- Seals a removable plate over the sonar well of a small boat against splashes. The joint lies above the waterline.
- Datum: the centre of the well's opening.
- Lower face: a flat metal frame with an opening of 180 x 220, corner radius 25.
- Upper face: a flat plate of 222 x 270. It has four tapped M4 through holes at (±96, -45) and (±96, 25), whose screws are set in thread locker and end flush with this face.
- Steel spacers, 10 mm in diameter and 2 high, set the gap at eight bolts: (±105, ±70) and (±50, ±125).
- The opening must stay clear.
- The joint is opened for service and must close again by hand-tool force.
- Fresh and salt water, up to 70 °C.
- 150 a year.

The gap is fixed at 2 mm by the spacers, so the seal only has to be soft and thicker than that. I take closed-cell EPDM sponge 3 mm thick. It is squeezed by a third, enough to follow small errors in flatness without bowing the plate, and it can be reused.

The ring is 208 x 248 outside and follows the 180 x 220 opening inside, so it is 14 mm wide. The bolts lie on its outer edge. Their 10.4 mm clearances therefore cut open notches, and an unbroken band of 9.8 mm remains between each spacer and the well. Water from the well meets this band before it can reach a bolt. The band is narrowest at the plate's four M4 holes, which open onto the ring itself: 4 mm remains between them and the well. Against splashes that is enough, as the screws and their thread locker also fill the holes; they must not be left empty.

It is laser cut from sheet. For 150 a year of one flat shape, that saves a cutting die.

CAD program (FreeCAD, mm):

```python
"""Well seal."""

import FreeCAD as App
import Part
from FreeCAD import Vector

WELL_NECK = (180, 220)
WELL_NECK_R = 25
ADAPTER_R = 25
WELL_SEAL = (208, 248, 3)
WELL_SPACER = (5.3, 10, 2)
ADAPTER_BOLTS = ((105, -70), (105, 70), (50, -125), (50, 125))
SIDES = (1, -1)  # port, starboard


def both_sides(points, about=(0, 0)):
    return [(about[0] + side * x, about[1] + y) for x, y in points for side in SIDES]


def rounded_plate(length, width, height, radius):
    plate = Part.makeBox(length, width, height, Vector(-length / 2, -width / 2, 0))
    corners = [e for e in plate.Edges if e.BoundBox.ZLength > height / 2]
    return plate.makeFillet(radius, corners)


seal = rounded_plate(*WELL_SEAL, ADAPTER_R)
seal = seal.cut(rounded_plate(*WELL_NECK, WELL_SEAL[2], WELL_NECK_R))
holes = [
    Part.makeCylinder(WELL_SPACER[1] / 2 + 0.2, WELL_SEAL[2] + 2, Vector(x, y, -1))
    for x, y in both_sides(ADAPTER_BOLTS)
]
seal = seal.cut(holes)

result = seal
Part.show(result)
```
